This part stands between a refrigerator's crankcase and its motor housing, and carries the motor and valve levers. Positions are (across, up) from the crank axis. The crankcase has a 110 mm square face with an 84 mm bore, its own O-ring, and M6 holes at (±44, ±44). The housing, 92 mm inside and 104 outside, has a plain end and eight M5 holes at 57 mm radius, 11 degrees either side of each diagonal. The motor has a 29.96 mm pilot, a 66 mm seat and four M5 holes on a 54 mm circle from 20 degrees. Two lever pivots with 10.03 mm ends sit at (±27, −21.4), with 47 N each, and a 5 mm stop pin at (0, −32). Helium, 3.5 g/s, must flow through to the housing. At 28 bar the joints are pushed apart with 20.5 kN. 400 a year.

Crank, motor and levers must agree in position, since the valve lift is under 2 mm. So one plate locates them all, and its spigot, pilot bore and pivot holes are milled in one set-up.

The plate is 6061-T6, 110 mm square and 13 mm thick. An 83.9 mm spigot centres it in the crankcase, and a 30 mm bore takes the motor's pilot. The pivots and stop pin are pressed into 10 and 5 mm holes, which run through the 3 mm spigot as well and so give 16 mm of length.

The screws for motor and housing go in from the crankcase side. Their heads sink 5.5 mm, so they clear the crankcase and the levers. That leaves 10.5 mm of metal under the motor's screws and 7.5 under the housing's.

The housing's end is plain, so the plate carries that O-ring groove, 1.9 mm deep. Four 6 mm holes at 37 mm radius let the helium through just outside the motor's 66 mm seat.

CAD program (build123d, mm):

```python
"""Motor flange."""

from math import cos, radians, sin
from build123d import *

CLEAR_5 = 5.5
CLEAR_6 = 6.6
SLIP = 0.1  # play of the spigot in the crankcase's bore
BLOCK = 110
SPIGOT_H = 3
CHAMBER_D = 84
GROOVE_D, GROOVE_W, GROOVE_H = 94, 3.4, 1.9  # face grooves for 2.5 cord
CAM_D = 42
LASH = 0.4
PIVOT_Y = 27
PIVOT_SEAT = 10
PIVOT_Z = -CAM_D / 2 - LASH
STOP_AT = (0, -32)
STOP_SEAT = 4.97
FLANGE_T = 13
CORNER = 44
RIB_R = 57
RIB_SPREAD = 11
SINK_D = 9.5
SINK_H = 5.5
RIB_ANGLES = [45 + 90 * k + side * RIB_SPREAD for k in range(4) for side in (-1, 1)]
MOTOR_PILOT = 30
MOTOR_PCD = 54
RETURN_D = 6
RETURN_R = 37


def polar(r, angle):
    return r * cos(radians(angle)), r * sin(radians(angle))


def circle_of(pcd, n, start=0):
    return [polar(pcd / 2, start + 360 * k / n) for k in range(n)]


MOTOR_BOLTS = circle_of(MOTOR_PCD, 4, 20)
CORNER_BOLTS = [(y, z) for y in (-CORNER, CORNER) for z in (-CORNER, CORNER)]
RIB_BOLTS = [polar(RIB_R, a) for a in RIB_ANGLES]
RETURN_HOLES = [polar(RETURN_R, a) for a in (30, 60, 120, 150)]
PIVOTS = [(-PIVOT_Y, PIVOT_Z), (PIVOT_Y, PIVOT_Z)]
UP = (Align.CENTER, Align.CENTER, Align.MIN)


def barrel(z, *steps, mode=Mode.ADD):
    """Round steps upward from z, each given as (diameter, height where it ends)."""
    for d, end in steps:
        with Locations((0, 0, z)):
            Cylinder(d / 2, end - z, align=UP, mode=mode)
        z = end


def bore(z, *steps):
    barrel(z, *steps, mode=Mode.SUBTRACT)


def holes(places, z, *steps):
    with Locations(*places):
        bore(z, *steps)


def groove(inner, outer, middle, width):
    ring = Solid.make_cylinder(outer / 2, width) - Solid.make_cylinder(inner / 2, width)
    add(Pos(0, 0, middle - width / 2) * ring, mode=Mode.SUBTRACT)


with BuildPart() as p:
    with BuildSketch():
        RectangleRounded(BLOCK, BLOCK, 1)
    extrude(amount=FLANGE_T)
    barrel(-SPIGOT_H, (CHAMBER_D - SLIP, 0))
    groove(GROOVE_D, GROOVE_D + 2 * GROOVE_W, FLANGE_T - GROOVE_H / 2, GROOVE_H)
    bore(-SPIGOT_H, (MOTOR_PILOT, FLANGE_T))
    holes(CORNER_BOLTS, 0, (CLEAR_6, FLANGE_T))
    holes(RIB_BOLTS, 0, (SINK_D, SINK_H), (CLEAR_5, FLANGE_T))
    holes(MOTOR_BOLTS, -SPIGOT_H, (SINK_D, SINK_H - SPIGOT_H), (CLEAR_5, FLANGE_T))
    holes(PIVOTS, -SPIGOT_H, (PIVOT_SEAT, FLANGE_T))
    holes([STOP_AT], -SPIGOT_H, (STOP_SEAT, FLANGE_T))
    holes(RETURN_HOLES, -SPIGOT_H, (RETURN_D, FLANGE_T))

result = p.part
```
